This deck carries a robot mower's two cutters. x runs to the tail from mid wheelbase, y to the right, z up from the blades.

It hangs from a bracket 90 wide at z = 16, on M4 screws at x = −44 and 33, y = ±30. The right motor sits at (32, 100, 23) on four M4 at radius 26. The left one, at (−22, −99), slides 36 outward on 8 mm rods at x = −67 and 23, z = 28, from y = −178 to −56, under straps with tapping screws 3.9 at x = −54 and 10, y = −175.5 and −58.5. Its 18 mm boss passes through the deck, above a hub whose top runs at z = 12; over the deck its carriage, with its underside at z = 20, keeps a tongue above the boss's path. The slide's actuator stands at (69, −60) and (69, −90), z = 29.

Blades sweep 101 mm radius. A lever 2.5 thick dips to z = 11.4 at y = 0, x = −40 to −18. Left of y = −223 stay below z = 12, clear of a hand grip. Three screws of the mower's top shell, at (−20, ±196) and (−116, −131), are driven from below, through the deck.

Keep toes out at the sides. Humps lift it by either edge; it weighs 3.4 kg complete. 20,000 a year.

One PP-GF30 moulding replaces a plate, skirts and brackets, and wet clippings don't rust it.

The roof is 3 mm thick with its underside at z = 13, only 1 mm above the left hub, so stiffness decides the rest. The left wing reaches 198 mm out from the bracket, and a hump lifts it by its edge. Two cross ribs stand 18 mm above the roof, fore and aft of the rods, and fall off toward the left edge. The rear one runs on past the bracket and falls off there too; the front one stops at y = −47.5, still at full height. A rim up to z = 23 and low ribs do the remainder.

Skirts along both sides reach 8 mm below the blades and keep toes out. They clear the blade tips by nearly 4 mm, on the left with the cutter slid out. Elsewhere the tips do pass the edge, a weak spot: by 11 mm at the right rear, and by 6 at the left front when slid out. Their fronts are ramped, and so are nine fins ahead of the discs, so the deck rides up a hump.

A 21 mm slot with a raised lip lets the left boss travel. A narrow well takes the lever, the left edge dips below z = 12, and eight holes drain the top. Three more, 9 mm wide, let a driver through to the top shell's screws.

The model, in CadQuery:

```python
"""Deck."""

import math
import cadquery as cq

WALL = 3
THIN = 2.5
DRAFT = 1
SLIGHT = 0.7  # draft of ribs, bosses and cores
COVE, THIN_COVE = WALL / 2, THIN / 2  # radii in the corners between walls
BOSS = 8.4
PILOT = 3.1
CLEAR = 4.5


def both(points):
    """The points and their images on the other side of the mower."""
    return [(x, side * y, *rest) for side in (-1, 1) for x, y, *rest in points]


TOP_SCREWS = both([(-304, 88, 218), (-116, 131, 235), (133, 132, 244)])  # x, y, height of the post
WING_SCREWS = both([(-20, 196)])
SHIFT = 36
DISCS = {"left": (-22, -99), "right": (32, 100)}
DECK_PLAN = [(-92, -243, 6), (56, -243, 16), (86, -190, 16), (122, -60, 30), (122, 162, 14), (103, 208, 12), (-56, 208, 8), (-108, 170, 20), (-108, -50, 6), (-156, -64, 10), (-156, -146, 12), (-104, -178, 10), (-102, -212, 8)]
DECK_ROOF = [(-211, 23, 0), (-222.5, 11.8, COVE), (-246, 8.8, 0)]  # y, z and rounding where the left side dips under the hand grip
DECK_EAVES = [(-217, 13, COVE), (-221.5, 9.2, 0), (-246, 6.1, 0)]  # its underside
SKID_Z = -8  # skirts and skids reach below the blades
SKIRTS = [(-93, 14, (-250, -186)), (-54, 22, (164, 215))]  # start and length of the ramp, and from where to where in y
SKIDS = [(y, -106, -76) for y in (14, 56, 98, 140)] + [(y, -153, -128) for y in (-75, -105, -135)] + [(-229, -94, -70), (-215, -99, -92)]  # y, and from where to where in x
DRAINS, SLOT_R = [(-98, 0), (65, 0), (104, 0), (-90, 150), (108, 120), (-140, -90), (100, -80), (66, -196)], 10.5
DECK_Z = 13
DECK_RIM = 23
CUTTER_Z = 23
WING_RIB_Z, WING_RIB_T, WING_RIB_RUN = 34, 1.8, 60  # two deep ribs carry the deck's left wing: crest, thickness there, and length of a sloping end
CUTTER_BOLT_R = 26
SHIFT_ROD_X, SHIFT_ROD_Y, SHIFT_ROD_Z, SHIFT_ROD_D = 45, (-178, -56), 28, 8
STRAP_BOLT_X = SHIFT_ROD_X - 13
SHIFT_AT = (50, 32)
SHIFT_FEET = [(69, -60), (69, -90)]
HANGER_X = 22
HANGER_HALF = 45
HANGER_SCREWS = both([(-66, 30), (11, 30)])
HANGER_GAP = 20
TOE_WELL = (-48, -14, 10.5)


def tan(degrees):
    return math.tan(math.radians(degrees))


def polar(radius, degrees):
    return radius * math.cos(math.radians(degrees)), radius * math.sin(math.radians(degrees))


def outline(corners, z, inset=0.0):
    """A closed outline through corners (x, y, rounding) at the height z, moved inward by inset."""
    flat = [cq.Vector(x, y, 0) for x, y, _ in corners]
    sense = math.copysign(1, sum(a.cross(b).z for a, b in zip(flat, flat[1:] + flat[:1])))
    points, cuts = [], []
    for k, corner in enumerate(flat):
        before, after = (corner - flat[k - 1]).normalized(), (flat[(k + 1) % len(flat)] - corner).normalized()
        fold = 1 + before.dot(after)
        moved = corner + cq.Vector(0, 0, sense).cross(before + after) * (inset / fold)
        points.append(cq.Vector(moved.x, moved.y, z))
        cuts.append(corners[k][2] and max(corners[k][2] - inset * sense * before.cross(after).z / fold, 0.5))
    edges, ends = [], []
    for k, point in enumerate(points):
        legs = [(points[j] - point, cuts[j]) for j in (k - 1, (k + 1) % len(points))]
        ends.append([point + leg.normalized() * (cuts[k] * min(1, 0.96 * leg.Length / (cuts[k] + other or 1))) for leg, other in legs])
    for k, point in enumerate(points):
        if cuts[k]:
            edges.append(cq.Edge.makeBezier([ends[k][0], point, ends[k][1]]))
        edges.append(cq.Edge.makeLine(ends[k][1], ends[(k + 1) % len(points)][0]))
    return cq.Wire.assembleEdges(edges)


def prism(corners, z0, z1, draft=DRAFT, inset=0.0):
    """The outline at z0, narrowing toward z1 by the draft (widening, if that is negative)."""
    return cq.Solid.makeLoft([outline(corners, z0, inset), outline(corners, z1, inset + abs(z1 - z0) * tan(draft))], True)


def oblong(x0, x1, y0, y1, cut=0):
    return [(x0, y0, cut), (x1, y0, cut), (x1, y1, cut), (x0, y1, cut)]


def pad(x0, x1, y0, y1, z0, z1, draft=SLIGHT, cut=0):
    return prism(oblong(x0, x1, y0, y1, cut), z0, z1, draft)


def rib(a, b, root, tip, thickness=2.0):
    """A drafted rib from a to b in plan; the thickness is that at its tip."""
    a, b = cq.Vector(*a), cq.Vector(*b)
    across = cq.Vector(0, 0, 1).cross(b - a).normalized() * (thickness / 2)
    corners = [a - across, b - across, b + across, a + across]
    return prism([(c.x, c.y, 0) for c in corners], tip, root, -SLIGHT)


def peg(at, z0, z1, d, draft=-SLIGHT):
    """A round of diameter d at z0, which narrows toward z1 by the draft: as it stands, a boss from its tip to its root."""
    base, way = cq.Vector(at[0], at[1], z0), cq.Vector(0, 0, z1 - z0)
    if not draft:
        return cq.Solid.makeCylinder(d / 2, abs(z1 - z0), base, way)
    return cq.Solid.makeCone(d / 2, d / 2 - abs(z1 - z0) * tan(draft), abs(z1 - z0), base, way)


def bore(at, z0, z1, d):
    return peg(at, z0, z1, d, 0)


def pilot(at, z0, z1, d=PILOT):
    """A cored hole for a tapping screw, with a lead-in at its mouth z0."""
    way, r = math.copysign(1, z1 - z0), d / 2
    return (
        cq.Workplane("XZ", origin=(at[0], at[1], 0))
        .polyline([(0, z0 - way), (r + 0.4, z0 - way), (r + 0.4, z0), (r, z0 + way * 0.5), (r - abs(z1 - z0) * tan(0.6), z1), (0, z1)])
        .close()
        .revolve(360, (0, 0, 0), (0, 1, 0))
        .val()
    )


def dished(solid, mouth, radius):
    """A form that is open at the height mouth, with the edge between its walls and its floor rounded."""
    walls, floor = [], []
    for face in solid.Faces():
        if abs(face.normalAt().z) < 0.1:
            walls.append(face)
        elif abs(face.Center().z - mouth) > 0.1:
            floor.append(face)
    rims = [edge for wall in walls for edge in wall.Edges()]
    return solid.fillet(radius, [edge for face in floor for edge in face.Edges() if any(edge.isSame(rim) for rim in rims)])


def across(half):
    """A half section (y, z, rounding) closed by its mirror image."""
    return [*half, *[(-y, z, cut) for y, z, cut in reversed(half)]]


ALONG_X = cq.Location(cq.Plane.named("YZ"))  # takes (y, z) in plan and x as the height


def cutter_bolts(at):
    return [(at[0] + x, at[1] + y) for x, y in (polar(CUTTER_BOLT_R, 45 + 90 * k) for k in range(4))]


def rod_strap_places():
    return [(DISCS["left"][0], y - math.copysign(2.5, y - DISCS["left"][1])) for y in SHIFT_ROD_Y]


def lengthwise(section):
    """A section (y, z, rounding), from one end of the deck to the other."""
    return prism(section, -200, 200, 0).moved(ALONG_X)


def deck_shoulder():
    """All that lies over the deck where it dips under the hand grip."""
    return lengthwise([*DECK_ROOF, (DECK_ROOF[-1][0], 40, 0), (DECK_ROOF[0][0], 40, 0)])


def deck_chamber():
    """The room under the deck."""
    return lengthwise([*DECK_EAVES, (DECK_EAVES[-1][0], -20, 0), (220, -20, 0), (220, DECK_Z, 0)])


def rim_gap():
    """Lets the lever through the deck's front rim."""
    return pad(-112, -100, -HANGER_GAP / 2, HANGER_GAP / 2, DECK_Z + WALL + 2, DECK_RIM + 1, -3)


def ramp(start, length, end):
    """What lies over a skid's sole and its rising front."""
    return (
        cq.Workplane("XZ", origin=(0, 260, 0))
        .polyline([(start, DECK_Z + 1), (start, DECK_Z - 4), (start + length, SKID_Z), (end, SKID_Z), (end, DECK_Z + 1)])
        .close()
        .extrude(520)
        .val()
    )


def skid(y, start, end):
    """A ramped fin, coved into the deck on both sides."""
    sole, root = 1.1, 1.1 + (DECK_Z - SKID_Z) * tan(SLIGHT)
    half = [(sole, SKID_Z, 0), (root, DECK_Z, COVE), (root + 2, DECK_Z, 0), (root + 2, DECK_Z + 1, 0)]
    return (
        lengthwise(across(half))
        .translate(cq.Vector(0, y, 0))
        .intersect(pad(start, end, y - 5, y + 5, SKID_Z, DECK_Z + 1, -SLIGHT))
        .intersect(ramp(start - 1, 0.7 * (end - start), end + 2))
    )


def wing_rib(x, outer, inner):
    """Keeps the deck clear of the left disc's hub when a hump lifts its skirt; it falls toward the skirt and, if it runs on past the bracket, toward the right wing."""
    left, right, low = outer - 1, HANGER_HALF + THIN + 1, DECK_RIM - 1.5
    side_view = [(left, 0, 0), (left, low, 0), (left + WING_RIB_RUN, WING_RIB_Z, 0), (right - WING_RIB_RUN, WING_RIB_Z, 0), (right, low, 0), (right, 0, 0)]
    return rib((x, outer), (x, inner), DECK_Z + WALL - 1, WING_RIB_Z, WING_RIB_T).intersect(lengthwise(side_view))


top, (lx, ly), right = DECK_Z + WALL, DISCS["left"], DISCS["right"]
crest, r = SHIFT_ROD_Z + SHIFT_ROD_D / 2, SHIFT_ROD_D / 2
seats = [(x + side * SHIFT_ROD_X, y) for x, y in rod_strap_places() for side in (-1, 1)]
bosses = [((x + side * STRAP_BOLT_X, y), crest) for x, y in rod_strap_places() for side in (-1, 1)] + [(p, SHIFT_AT[1] - 3) for p in SHIFT_FEET]
slot = lambda grow, z0, z1, draft: pad(lx - SLOT_R - grow, lx + SLOT_R + grow, ly - SHIFT - SLOT_R - grow, ly + SLOT_R + grow, z0, z1, draft, SLOT_R - 2 + grow)
lane, (well_front, well_rear, well_floor) = HANGER_HALF + THIN, TOE_WELL
cutting_room = dished(prism(DECK_PLAN, SKID_Z - 1, DECK_Z + 2, DRAFT, WALL).intersect(deck_chamber()).clean(), SKID_Z - 1, THIN_COVE)

# a skirt along each side keeps toes out; its hem and the skids lift the deck over a hump
skirts = [
    pad(-200, 200, *span, SKID_Z - 1, DECK_Z + 1, -DRAFT).intersect(ramp(start, length, 150)).cut(cutting_room)
    for start, length, span in SKIRTS
]
chamber = deck_chamber().cut(*skirts).clean().cut(*[skid(*place) for place in SKIDS]).clean()

tray = (
    cq.Workplane(obj=prism(DECK_PLAN, DECK_RIM + 1, top, 2, THIN))
    .cut(cq.Workplane(obj=peg(right, CUTTER_Z, top - 1, 76, -25)))
    .faces("<Z")
    .edges()
    .fillet(THIN_COVE)
    .val()
)

cutter_seat = (
    cq.Workplane(obj=peg(right, CUTTER_Z - WALL, DECK_Z - 1, 72, -25))
    .faces(">Z")
    .edges()
    .fillet(COVE)
    .val()
)

deck = prism(DECK_PLAN, DECK_RIM, SKID_Z).cut(chamber, tray).clean()
deck = deck.fuse(
    *[rib(a, b, top - 1, DECK_RIM - 0.5) for a, b in (
        ((-106, -lane), (120.5, -lane)), ((-106, lane), (120.5, lane)), ((-57, -lane), (-57, -HANGER_GAP / 2)), ((-57, HANGER_GAP / 2), (-57, lane)), ((46, -lane), (46, lane)), ((-30, lane), (-30, 206)), ((94, lane), (94, 204)),
        ((-154.5, -105), (-92, -105)))],
    wing_rib(84, -188, lane), wing_rib(-92, -210, -lane),
    *[pad(x - r - THIN, x + r + THIN, y - 4.5, y + 4.5, crest, top - 1, -SLIGHT) for x, y in seats],
    *[peg(p, z, top - 1, BOSS) for p, z in bosses],
    slot(2, CUTTER_Z - WALL - 0.6, top - 1, -DRAFT),  # with the carriage's tongue, it shuts the clippings out
    pad(well_front - THIN, well_rear + THIN, -3 - THIN, 3 + THIN, well_floor - THIN, DECK_Z + 1, -DRAFT, 4),
).clean()
deck = deck.cut(
    deck_shoulder(),
    rim_gap(),
    cutter_seat,
    bore(right, 0, 30, 24),
    *[bore(p, 0, 30, CLEAR) for p in cutter_bolts(right) + [(HANGER_X + x, y) for x, y in HANGER_SCREWS]],
    *[bore(p, DECK_Z - 1, top + 1, 5) for p in DRAINS],
    *[bore(p[:2], DECK_Z - 1, top + 1, 9) for p in (*WING_SCREWS, TOP_SCREWS[1])],  # let a driver reach the top shell's screws
    slot(0, CUTTER_Z, DECK_Z - 1, -DRAFT),
    pad(well_front, well_rear, -3, 3, well_floor, top + 1, -DRAFT, 2), bore((well_front + 5, 0), 0, top, 4),
    *[pilot(p, z, z - 13.5) for p, z in bosses],
    *[pad(lx + side * SHIFT_ROD_X - r - 0.03, lx + side * SHIFT_ROD_X + r + 0.03, SHIFT_ROD_Y[0] - 0.1, SHIFT_ROD_Y[1] + 0.1, SHIFT_ROD_Z - r, 40, -SLIGHT) for side in (-1, 1)],
    *[pad(x - r, x + r, y - 2, y + 2, SHIFT_ROD_Z - r - THIN, DECK_Z - 1, -DRAFT) for x, y in seats],
).clean()

result = cq.Workplane(obj=deck)
```
